Two 37 mm bearings stand against a shoulder in an aluminium block, and this cap has to clamp their outer rings there with about 3 kN, so that the shaft has no end play. From the block's lower end, an M39 x 1.5 internal thread runs 6.5 mm up, a 39.4 mm relief follows to 9 mm, and the lower bearing's face lies at 9.3 mm, where its outer ring offers a flat from 34 to 36.6 mm in diameter. A 32 mm lock nut turns at 1,000 rpm inside the cap, from 3.3 to 9.3 mm, and a clamp turns 0.5 mm below the block's end, so nothing may stand out there; 1,200 caps a year, used dry and indoors.

The clamping force has to reach a narrow flat while the lock nut turns inside, so the cap is a thin threaded ring with a nose.

- The 33.5 mm bore leaves 0.75 mm round the nut.
- The nose is 36.8 mm across, narrower than the 37 mm bearing, and presses only on the outer ring.
- The M39 x 1.5 thread is 6 mm long. At 25 N m it gives about 25 / (0.2 x 0.039) = 3.2 kN.
- At 8.8 mm high, the cap ends 0.5 mm inside the block, clear of the turning clamp.
- Four slots, 5 mm wide and 1.5 mm deep, take a castellated socket, since there is no room for a hexagon.

C45 carries the fine thread in so thin a wall. The cap is turned from tube with nose and thread in one chucking, so the nose presses squarely. It is then slotted and blackened.

CAD program (CadQuery, mm):

```python
"""Bearing cap. A threaded ring whose nose bears on the lower bearing's outer ring; its slots are at z = 0, which lies 0.5 mm above the block's lower end."""

import cadquery as cq

LEAD = 0.5  # chamfer on the thread's slotted end, which goes in last
FLOOR_Z = 4.5
BLOCK_H = 20
SEAM = 0.2  # broken edge of the nose
SHOULDER_BORE, SHOULDER_T = 33.5, 1.2  # the block's shoulder above the bearings; the cap has the same bore
LOWER_SPIGOT_H = 4
SHOULDER_Z = BLOCK_H + FLOOR_Z - SHOULDER_T
BEARING_W = 9
PAIR_Z = SHOULDER_Z - 2 * BEARING_W  # under the lower bearing, from a face 4 mm above the block's lower end
CAP_M = 39
CAP_THREAD_L = 6
CAP_SUNK, CAP_NOSE_D = 0.5, 36.8
CAP_SLOTS, CAP_SLOT_W, CAP_SLOT_H = 4, 5, 1.5  # for a castellated socket
CAP_Z = CAP_SUNK - LOWER_SPIGOT_H  # the cap's lower end, from the same face
CAP_H = PAIR_Z - CAP_Z

thread, nose, bore = CAP_M / 2, CAP_NOSE_D / 2, SHOULDER_BORE / 2
cap = (
    cq.Workplane("XZ")
    .polyline([
        (bore, 0), (thread - LEAD, 0), (thread, LEAD), (thread, CAP_THREAD_L - (thread - nose)), (nose, CAP_THREAD_L), (nose, CAP_H - SEAM),
        (nose - SEAM, CAP_H), (bore, CAP_H),
    ])
    .close()
    .revolve(360, (0, 0, 0), (0, 1, 0))
)
slots = (
    cq.Workplane("XY")
    .polarArray(nose, 0, 360, CAP_SLOTS)
    .rect(CAP_M / 4, CAP_SLOT_W)
    .extrude(CAP_SLOT_H)
)

result = cap.cut(slots)
```
